This cover closes one flank of a patrol robot's round body, a quarter turn wide, from 807 to 1,098 mm above the floor. Measured from the upright axis, the outside radius is 225 mm at the foot, 208 at 927, 184 at 1,040 and 167 at the top, with 1 mm seams to its neighbours. On its middle line it clears the 32.8 mm neck of a camera boss at 1,070 mm, a 46 mm lamp ring at 1,018 and a 30 mm emergency stop button at 962, whose face is 203 mm from the axis; a palm must reach the button, but passers-by should not brush it. Air passes through an 86 × 38 mm membrane stuck inside at 839 mm. The frame takes M4 screws at 1,083 mm, 37° either side of the middle, and two bonded lugs sit 30° either side, on 3.8 mm pegs at 815 and 831 mm. Rain and knocks occur; 120 a year.

A large, shallow, doubly curved cover at 120 a year suits forming from ABS sheet: one simple former, then routing and paint. The wall is 3 mm.

The button's face stands about level with the skin, so on a plain panel it would be brushed. A trough alone lowers only the skin round the button: at 203 mm from the axis, the face would still stand up to 4 mm outside a straight edge laid upright across the trough's lips. I therefore ask the designer of the button's bracket to move the button 6 mm inward, to 197 mm from the axis, which puts the face about 2 mm inside that edge. To suit, I sink a level trough across the flank, 36 mm in radius, with its floor 174 mm from the axis. The button then stands 23 mm above that floor, while the trough runs out sideways and a palm still reaches it. At this depth a radius of 24 mm would close over at the lower lip; 36 mm leaves about 5° of draft there. The trough's axis is 951 mm above the floor, 11 below the button's, which leaves about 7 mm of plain skin under the lamp ring. Having no undercut, it forms with the panel. The seat bonded behind the trough, round the button's hole, is asked of its designer to match: 39 mm in radius about the same axis, with its flat back 6 mm further inward. The button's hole is 32 mm, so the button moves without touching the cover. Pressed home, 5 mm deeper, the middle of its face lies about 9 mm inside the straight edge, between lips 70 mm apart, and most palms are wider than that. Before the former is cut, a mock-up must show that bare and gloved palms press it home; if they do not, the trough's lower side must lie back further, which still leaves the face inside the edge.

Air passes through two patches of nineteen 3.2 mm holes. Together they stay inside the membrane's outline and leave a border for its adhesive.

Only the two upper screws show, countersunk. Blind holes 2 mm deep place the lugs below without marking the outside. Small tabs at the top corners reach over the neighbouring panels.

CAD program (build123d, mm):

```python
"""Side upper panel, built at the front (-y) and turned a quarter about z onto its flank; z = 0 is the floor."""

import math
from functools import cache
from build123d import *

WALL = 3
SEAM = 1
BOND = 0.1
EGG = [(112, 280), (137, 299), (162, 324), (181, 355), (204, 420), (223, 517), (230, 660), (225, 807), (208, 927), (184, 1040), (167, 1098), (157, 1128)]  # radius, height
BOWL_Z = 517
MID_Z = 807
TOP_Z = 1098
JOG_W, JOG_H, JOG_R = 12, 4.5, 2  # the side panels' top corners reach over the front and rear panels
CAMERA_Z = 1070
BOSS_HOLE = 33
LAMP_Z = 1018
LAMP_RING_D = 46
CALL_Z = 960
BUTTON_HOLE = 22.5
MIC_TURN = 31
MIC_Z = 1071
MIC_HOLE = 22
PERF_D, PERF_PITCH, FRONT_PERF, SIDE_PERF = 3.2, 7, (41, 988), (22, 839)
STOP_Z, STOP_D, SCOOP_FLOOR, SCOOP_R, SCOOP_Z = 962, 30, 174, 36, 951  # the scoop's axis lies below the button's, to clear the lamp
WINDOW_FOOT = 264
WINDOW_HEAD = 254
WINDOW_TOP = 886
TOP_SCREW_Z = 1083
TOP_SCREW_TURN = 37
CONE = [(168, 1092), (140, 1164), (100, 1238)]
PEG_D, PEG_DEEP = 4, 2  # jig-drilled inside the covers, for the pegs of what is bonded there
UPPER_PEG_Z = (815, 831)
TONGUE_PEG_Z = (1080, 1088)
UPPER_LUGS = (41, -41, 60, 120, 221, 139, 240, 300)
TONGUE_TURN = 43
CUT, KEEP = Mode.SUBTRACT, Mode.INTERSECT
FAR = 400  # reaches past any cover
SIDES = (1, -1)
CLEAR = {3: 3.4, 4: 4.5, 5: 5.5, 6: 6.6, 8: 9}  # ISO 273 clearance holes
SINK = 2.24  # ISO 10642 head over thread diameter


def sin(a):
    return math.sin(math.radians(a))


def cos(a):
    return math.cos(math.radians(a))


def tan(a):
    return math.tan(math.radians(a))


def beside(edge, gap, normal, steps=10):
    """The curve that runs `gap` to the left of a flat curve."""
    along = [k / steps for k in range(steps + 1)]
    points = [edge @ t + Vector(normal).cross(edge % t) * gap for t in along]
    ways = [(edge % 0) * (points[1] - points[0]).length * steps, (edge % 1) * (points[-1] - points[-2]).length * steps]
    return Edge.make_spline(points, ways, parameters=along, scale=False)


@cache
def meridian(head=False):
    """The outline of body or head in the YZ plane, going up."""
    points = [Vector(0, r, z) for r, z in (CONE if head else EGG)]
    return Edge.make_three_point_arc(*points) if head else Edge.make_spline(points)


@cache
def skin_at(z, head=False):
    """The skin's radius at a height, and how many degrees it leans in there."""
    low, high = 0, 1
    for _ in range(30):
        t = (low + high) / 2
        low, high = (t, high) if (meridian(head) @ t).Z < z else (low, t)
    way = meridian(head) % t
    return (meridian(head) @ t).Y, math.degrees(math.atan2(-way.Y, way.Z))


def spot(turn, z, under=0, head=False):
    """A place on or under the skin, with z pointing out of it."""
    r, lean = skin_at(z, head)
    return Rot(0, 0, turn) * Pos(0, -r, z) * Rot(90 - lean, 0, 0) * Pos(0, 0, -under)


def facing(out, z, x=0):
    """A place at the front, with z pointing straight ahead."""
    return Pos(x, -out, z) * Rot(90, 0, 0)


def ahead(x, z):
    """The place on the front of the skin that is seen at x and z."""
    return facing(math.sqrt(skin_at(z)[0] ** 2 - x**2), z, x)


@cache
def egg(inset=0, head=False):
    line = beside(meridian(head), inset, (1, 0, 0), 4 if head else 18)
    low, high = line @ 0, line @ 1
    with BuildPart() as body:
        with BuildSketch(Plane.YZ):
            with BuildLine():
                add(Plane.YZ.to_local_coords(line))
                Polyline((high.Y, high.Z), (0, high.Z), (0, low.Z), (low.Y, low.Z))
            make_face()
        revolve(axis=Axis.Z)
    return body.part


def sector(low, high, half=45):
    """The room of one cover between its seams."""
    apex = SEAM / 2 / sin(half)
    with BuildPart() as room:
        with BuildSketch(Plane.XY.offset(low)):
            Polygon((0, -apex), (-FAR * sin(half), -apex - FAR * cos(half)), (0, -FAR), (FAR * sin(half), -apex - FAR * cos(half)), align=None)
        extrude(amount=high - low)
    return room.part


def prism(outline, start=0):
    """An outline on the XZ plane, drawn out toward the front."""
    with BuildPart() as body:
        with BuildSketch(Plane.XZ.offset(start)):
            add(outline)
        extrude(amount=FAR)
    return body.part


def turned(profile):
    """A piece revolved about z from (radius, z) points."""
    with BuildPart() as body:
        with BuildSketch(Plane.XZ):
            Polygon(*profile, align=None)
        revolve(axis=Axis.Z)
    return body.part


@cache
def countersink(d):
    rim, bore = SINK * d / 2, CLEAR[d] / 2
    return turned([(0, -d), (bore, -d), (bore, bore - rim), (rim + 1, 1), (0, 1)])


def rim_of(part):
    """The edges where a recess meets the largest face of a body."""
    return [e for w in part.faces().sort_by(SortBy.AREA)[-1].inner_wires() for e in w.edges()]


@cache
def blind_hole(d, depth):
    """Drilled from z = 0 down to the tip of a 118 degree point."""
    return turned([(0, -depth), (d / 2, d / 2 * tan(31) - depth), (d / 2, 1), (0, 1)])


@cache
def upper_form(inset, scoop=False):
    """The body, on the flanks with the scoop round the stop button."""
    with BuildPart() as form:
        add(egg(inset))
        if scoop:
            with Locations(Pos(0, -SCOOP_FLOOR - SCOOP_R, SCOOP_Z) * Rot(0, 90, -90)):
                Cylinder(SCOOP_R + inset, FAR, mode=CUT)
            fillet(rim_of(form.part), WALL + 1 - inset)
    return form.part


def perforations(x, z):
    """Two patches of nineteen holes."""
    return [(s * x + (k - (4 - abs(row)) / 2) * PERF_PITCH, z + row * PERF_PITCH * sin(60)) for s in SIDES for row in range(-2, 3) for k in range(5 - abs(row))]


def window_outline(gap=0):
    low = MID_Z - 12
    foot = WINDOW_HEAD + (WINDOW_FOOT - WINDOW_HEAD) * (WINDOW_TOP - low) / (WINDOW_TOP - MID_Z)
    with BuildSketch() as outline:
        Polygon((gap - foot / 2, low), (foot / 2 - gap, low), (WINDOW_HEAD / 2 - gap, WINDOW_TOP - gap), (gap - WINDOW_HEAD / 2, WINDOW_TOP - gap), align=None)
        fillet(outline.vertices(), 7 - gap)
    return outline.sketch


def upper_openings(face):
    with BuildSketch() as openings:
        with Locations((0, CAMERA_Z)):
            Circle(BOSS_HOLE / 2)
        with Locations((0, LAMP_Z)):
            Circle(LAMP_RING_D / 2 + 2 * BOND)
        if face == "side":
            with Locations((0, STOP_Z)):
                Circle(STOP_D / 2 + 1)
        else:
            add(window_outline())
    return openings.sketch


PERFORATED = {"front": perforations(*FRONT_PERF), "side": perforations(*SIDE_PERF), "rear": []}
UPPER_SCREWS = [(s * TOP_SCREW_TURN, TOP_SCREW_Z) for s in SIDES]
FRONT_HOLES = [(0, CALL_Z, BUTTON_HOLE), (MIC_TURN, MIC_Z, MIC_HOLE), (-MIC_TURN, MIC_Z, MIC_HOLE)]


def peg_places(turns, heights):
    """Places inside the body's skin, with z pointing level toward its axis."""
    inside = [(r - WALL / cos(lean), z) for z in heights for r, lean in [skin_at(z)]]
    return [Rot(0, 0, a) * Pos(0, -r, z) * Rot(-90, 0, 0) for a in turns for r, z in inside]


def pegs(places, play=0):
    """Blind holes, or with play the pegs that enter them."""
    return [blind_hole(PEG_D - play, PEG_DEEP - play).moved(at) for at in places]


END_UPPER_PEGS = peg_places(UPPER_LUGS[:2], UPPER_PEG_Z) + peg_places((TONGUE_TURN, -TONGUE_TURN), TONGUE_PEG_Z)
UPPER_PEGS = {"front": END_UPPER_PEGS, "rear": END_UPPER_PEGS, "side": peg_places([a - 90 for a in UPPER_LUGS[2:4]], UPPER_PEG_Z)}
JOGS = {"front": -1, "rear": -1, "side": 1}


def seam_outline(jog=0):
    """What is trimmed off beyond a panel's upright seam, seen square to it; its top corner has a tab (1) or a notch (-1)."""
    edge, step, low, high = -SEAM / 2, TOP_Z - JOG_H + jog * SEAM / 2, BOWL_Z - 20, TOP_Z + 20
    turns = [(edge + jog * JOG_W, step), (edge, step)] if jog else []
    with BuildSketch() as outline:
        Polygon((edge, low), (60, low), (60, high), (edge + jog * JOG_W, high), *turns, align=None)
        for at, way in zip(turns, (-jog, jog)):
            fillet(outline.vertices().sort_by_distance((*at, 0))[0], JOG_R + way * SEAM / 2)
    return outline.sketch


def quarter(outside, inside, low, high, jog=0):
    """A panel between its four seams."""
    waste = prism(seam_outline(jog), 100).moved(Rot(0, 0, 45))
    with BuildPart() as panel:
        add(outside)
        add(sector(low, high, 52), mode=KEEP)
        add(inside, mode=CUT)
        add([waste, waste.mirror(Plane.YZ)], mode=CUT)
    return panel.part


face = "side"

with BuildPart() as panel:
    add(quarter(upper_form(0, face == "side"), upper_form(WALL, face == "side"), MID_Z + SEAM / 2, TOP_Z, JOGS[face]))
    add(pegs(UPPER_PEGS[face]), mode=CUT)
    with BuildSketch(Plane.XZ.offset(100)):
        add(upper_openings(face))
    extrude(amount=140, mode=CUT)
    if PERFORATED[face]:
        with Locations(*[ahead(x, z) for x, z in PERFORATED[face]]):
            Cylinder(PERF_D / 2, 14, mode=CUT)
    if face == "side":
        with Locations(*[spot(*at) for at in UPPER_SCREWS]):
            add(countersink(4), mode=CUT)
    if face == "front":
        for turn, z, d in FRONT_HOLES:
            with Locations(spot(turn, z)):
                Cylinder(d / 2, 4 * WALL, mode=CUT)

result = panel.part
```
